- Terminal for the earth wire of a 100 A branch circuit, AWG 10 to AWG 2 copper, on the inner face of a switch box's steel back, which is painted.
- Datum: an M5 thread in that back. Sizes in mm.
- Above it, a flange of the box begins at 21. Below it, a fibre sheet begins at 8. Toward the handle side, a plastic pillar stands 9.4 away, from 19 above the back; it ends 0.6 above the thread's level.
- The wire comes from a conduit hole in the box's top, centred 64.5 toward the handle side.
- The electrician works from the front, with the door open. The fixing screw's washer is 11 across.
- Indoors, 40 °C. One in each box: 3,000 a year.

The wire must be clamped from the front and the lug screwed down from the front, so the two screws stand side by side: a block for the wire and a low tang for the fixing. This L-shaped section is the same all along, so it is extruded in 6061-T6, sawn to 14 mm, drilled and tapped. Tin keeps the aluminium from oxidising against copper and steel.

- **Bore.** 9 mm, for an AWG 2 conductor of about 7.4 mm. It runs across the box, toward the side where the wire arrives.
- **Clamping.** An M8 set screw has 10 mm of thread above the bore, eight turns. 3 mm of metal lies under the bore and 2.5 mm beside it.
- **Tang.** 12 x 14 x 4 mm. The 11 mm washer lies flat on it, 0.5 mm from the block.
- **Fit.** The block reaches 20 mm above the screw and the tang 6 mm below, inside the 21 and 8 mm available.
- **Paint.** The back's paint would insulate the lug from the box. The thread and the 14 x 26 mm that the lug covers must be masked before the box is painted.

The model, in OpenSCAD:

```openscad
// Earth lug. The origin is the thread's centre on the back's inner face; -X points up the box and +Z toward the door.

$fn = 96;

M5_CLEAR = 5.5;
EARTH_LUG = [14, 14, 22];  // takes AWG 10 to 2
EARTH_BORE = 9;
EARTH_BORE_H = 7.5;
EARTH_SET = 8;
EARTH_TANG = 4;
eps = 0.01;

EARTH_BODY = -6 - EARTH_LUG[0] / 2;
EARTH_SECTION = [
    [6, 0],
    [6, EARTH_TANG],
    [-6, EARTH_TANG],
    [-6, EARTH_LUG[2]],
    [-6 - EARTH_LUG[0], EARTH_LUG[2]],
    [-6 - EARTH_LUG[0], 0]
];

module lug() {
    difference() {
        rotate([90, 0, 0])
            linear_extrude(EARTH_LUG[1], center = true)
                polygon(EARTH_SECTION);
        translate([EARTH_BODY, 0, EARTH_BORE_H]) {
            rotate([90, 0, 0])
                cylinder(d = EARTH_BORE, h = EARTH_LUG[1] + 2 * eps, center = true);
            cylinder(d = EARTH_SET, h = EARTH_LUG[2]);
        }
        translate([0, 0, -eps])
            cylinder(d = M5_CLEAR, h = EARTH_TANG + 2 * eps);
    }
}

lug();
```
